A 434 MHz transmitter worn on the wrist needs its aerial, mounted on the circuit board and standing out through the lid.

Datum: the underside of the board at the main hole, Z outward through the lid. The board is 1.6 mm thick. The main hole is 1.0 mm, and a second one of 1.0 mm lies 2.6 mm toward the elbow; both have solder pads on the outer face. Once soldered, both joints are covered there by a bead of soft hot-melt glue, 5 mm across and 3 mm high. The lid's outer face is at Z 9.6, with a 3.8 mm hole in line with the main one, and is threaded over the aerial after soldering.

Sensor leads loop over the hand on the finger side. People will catch the aerial on sleeves and brush it with their hands, so neither a tug nor the free end may do harm. Ten a year, made at the bench.

A quarter wave at 434 MHz is 300,000/434/4 = 173 mm, and that sets the length from the board's underside to the tip's eye. Copper wire of 0.8 mm, enamelled but for its root, solders well there, passes the 1.0 mm holes and is bent by hand.

The first 25 mm are straight, so the lid slides down without catching. A wide bend of 350 mm radius then leans the rest 8° toward the elbow, away from the sensor leads.

The end is turned back to a closed eye, 2.8 mm across, so no bare wire end points at anyone. It still passes the 3.8 mm hole.

At the root the wire goes down through the main hole, turns under the board and comes up through the second. A tug then draws the turn against the laminate and doesn't rest on solder alone. The root ends 0.8 mm above the board, enough for its second joint. A hand that brushes the aerial bends it sideways, and copper bent again and again at the edge of its solder breaks there. The glue bead keeps that bending away from the solder, so it mustn't be left out.

The model, in FreeCAD:

```python
"""Antenna. Its origin lies in the carrier's underside. It goes in with a straight root, which is then laced: a pull on the whip draws that against the laminate."""

import math
import FreeCAD as App
import Part
from FreeCAD import Vector

ANTENNA_D, ANTENNA_STRAIGHT, ANTENNA_DROOP, ANTENNA_R = 0.8, 25, 8, 350
ANTENNA_L = 173  # a quarter wave at 434 MHz
ANTENNA_EYE, ANTENNA_TURN = 1, 190  # its tip is closed to an eye, which slips through the lid
ANTENNA_BACK = (ANTENNA_EYE * (1 - math.cos(math.radians(ANTENNA_TURN))) - ANTENNA_D) / math.sin(math.radians(ANTENNA_TURN - 180))
LACE, LACE_L = 2.6, 2.4  # its root goes down through the board and up through a second hole
ANTENNA_ROOT = LACE_L + math.pi * LACE / 2
ANTENNA_END = ANTENNA_L - ANTENNA_STRAIGHT - math.radians(ANTENNA_DROOP) * ANTENNA_R
laced = True


def bow_point(angle):
    turn = App.Rotation(Vector(1, 0, 0), angle)
    return Vector(0, -ANTENNA_R, ANTENNA_STRAIGHT) + turn.multVec(Vector(0, ANTENNA_R, 0))


def eye_point(angle):
    a = math.radians(angle)
    return Vector(ANTENNA_EYE * (1 + math.cos(a)), 0, ANTENNA_EYE * math.sin(a))


droop = App.Rotation(Vector(1, 0, 0), ANTENNA_DROOP)

wire = []
if laced:
    start = Vector(0, -LACE, LACE_L)
    wire.append(Part.LineSegment(start, Vector(0, -LACE, 0)))
    wire.append(Part.Arc(Vector(0, -LACE, 0), Vector(0, -LACE / 2, -LACE / 2), Vector(0, 0, 0)))
    stem = Part.LineSegment(Vector(0, 0, 0), Vector(0, 0, ANTENNA_STRAIGHT))
else:
    start = Vector(0, 0, -ANTENNA_ROOT)
    stem = Part.LineSegment(start, Vector(0, 0, ANTENNA_STRAIGHT))
bow_end = bow_point(ANTENNA_DROOP)
bow = Part.Arc(Vector(0, 0, ANTENNA_STRAIGHT), bow_point(ANTENNA_DROOP / 2), bow_end)
whip_end = bow_end + droop.multVec(Vector(0, 0, ANTENNA_END))
whip = Part.LineSegment(bow_end, whip_end)
wire += [stem, bow, whip]

tip = App.Placement(whip_end, droop)
end_angle = 180 - ANTENNA_TURN
eye_end = eye_point(end_angle)
a = math.radians(end_angle)
back_end = eye_end + Vector(math.sin(a), 0, -math.cos(a)) * ANTENNA_BACK
eye = Part.Arc(whip_end, tip.multVec(eye_point(180 - ANTENNA_TURN / 2)), tip.multVec(eye_end))
back = Part.LineSegment(tip.multVec(eye_end), tip.multVec(back_end))
wire += [eye, back]

path = Part.Wire([curve.toShape() for curve in wire])
profile = Part.Wire([Part.makeCircle(ANTENNA_D / 2, start, Vector(0, 0, 1))])
antenna = path.makePipeShell([profile], True, False)

result = antenna
Part.show(result)
```
